- Setting master for an air gauge that measures HSK 50 shanks. The operator lowers it into the gauging ring by hand to set the zero; one goes with each gauge, 40 a year.
- It must copy the shank of ISO 12164-1: 38.009 mm diameter 5 mm from the flange face, taper 1:9.98, 25 mm long, flange 50 mm.
- The ring's bore is 38.540 mm at its face, with the same taper. The flange rests on the hard steel face, where jets blow on a circle of 21.7 mm radius.
- On that circle a pin must be pushed down with 2.1 N, by the master's weight alone.
- Three carbide wear pads, 3 mm across, are to be let into the flange face on the same circle.
- It is wiped, seated and turned daily for years.

The standard fixes the taper and the flange's diameter; what remains is to make them true and keep them so. O1 is turned, through-hardened to 60 HRC, and ground on taper and flange face in one holding, so the two stay square. A relief at the taper's root, 37 mm across and 2 mm wide, lets the wheel run out. Centres at both ends carry the piece.

The pads sit in flat seats 3 mm deep, 120 degrees apart, and are ground in one plane with the flange. They slow the wear but do not lift the steel off the ring.

The flange is 15 mm thick, and a handle of 20 × 74 mm gives a full grip, with a 2 mm fillet at its root. A shallow flat runs 70 mm along it. The whole weighs about 80 cm³ × 7.85 g/cm³ = 0.63 kg, or 6 N. The pin pushes 21.7 mm off the axis and would tip the flange about the far edge of its face, 24.6 mm out. To lie flat the master needs 2.1 N × (21.7 + 24.6) / 24.6 = 4.0 N, so its weight is one and a half times what the pin asks.

CAD program (CadQuery, mm):

```python
"""Master. Origin: the middle of the collar's seating face; the taper points along z."""

import math
import cadquery as cq

DRILL_ANGLE = 118
ROOT_R = 0.5  # in the grooves of hardened pieces
GAUGE_D, GAUGE_L, TAPER, TAPER_L = 38.009, 5, 1 / 9.98, 25
TAPER_D = GAUGE_D + GAUGE_L * TAPER
COLLAR_D, COLLAR_T = 50, 15
HANDLE_D, HANDLE_L, HANDLE_FLAT = 20, 74, 0.55
HANDLE_FILLET, FLAT_L = 2, 70
RELIEF_W, RELIEF_D = 2, 37
MASTER_CHAMFER = 0.4
CENTRE_D, CENTRE_PILOT, CENTRE_DEPTH = 3.3, 1.6, 4  # 60 degree centres
PAD_D, PAD_L = 3, 3  # carbide wear pads stand on the floors of their seats and are ground in one plane with the collar
FACE_R = 21.7


def point_length(d):
    return d / 2 / math.tan(math.radians(DRILL_ANGLE / 2))


def taper_radius(z):
    return TAPER_D / 2 - z * TAPER / 2


# a lathe centre as (radius, depth), from the drill's tip to the face
centre = [
    (0, CENTRE_DEPTH),
    (CENTRE_PILOT / 2, CENTRE_DEPTH - point_length(CENTRE_PILOT)),
    (CENTRE_PILOT / 2, (CENTRE_D - CENTRE_PILOT) / 2 / math.tan(math.radians(30))),
    (CENTRE_D / 2, 0),
]

c, end = MASTER_CHAMFER, -COLLAR_T - HANDLE_L
section = [
    *[(r, TAPER_L - depth) for r, depth in centre],
    (taper_radius(TAPER_L) - c, TAPER_L),
    (taper_radius(TAPER_L - c), TAPER_L - c),
    (taper_radius(RELIEF_W), RELIEF_W),
    (RELIEF_D / 2, RELIEF_W),
    (RELIEF_D / 2, 0),
    (COLLAR_D / 2 - c, 0),
    (COLLAR_D / 2, -c),
    (COLLAR_D / 2, c - COLLAR_T),
    (COLLAR_D / 2 - c, -COLLAR_T),
    (HANDLE_D / 2, -COLLAR_T),
    (HANDLE_D / 2, end + c),
    (HANDLE_D / 2 - c, end),
    *[(r, end + depth) for r, depth in reversed(centre)],
]

master = cq.Workplane("XZ").polyline(section).close().revolve(360, (0, 0, 0), (0, 1, 0))
master = (
    master.edges("%CIRCLE")
    .filter(lambda e: abs(e.radius() - HANDLE_D / 2) < 0.01 and abs(e.Center().z + COLLAR_T) < 0.01)
    .fillet(HANDLE_FILLET)
)
master = master.edges("%CIRCLE").filter(lambda e: abs(e.radius() - RELIEF_D / 2) < 0.01).fillet(ROOT_R)

flat = (
    cq.Workplane("XY")
    .box(HANDLE_D, HANDLE_FILLET, FLAT_L, centered=(True, False, False))
    .translate((0, HANDLE_D / 2 - HANDLE_FLAT, end))
)
pads = cq.Workplane("XY").polarArray(FACE_R, 0, 360, 3).circle(PAD_D / 2).extrude(-PAD_L)

result = master.cut(flat).cut(pads)
```
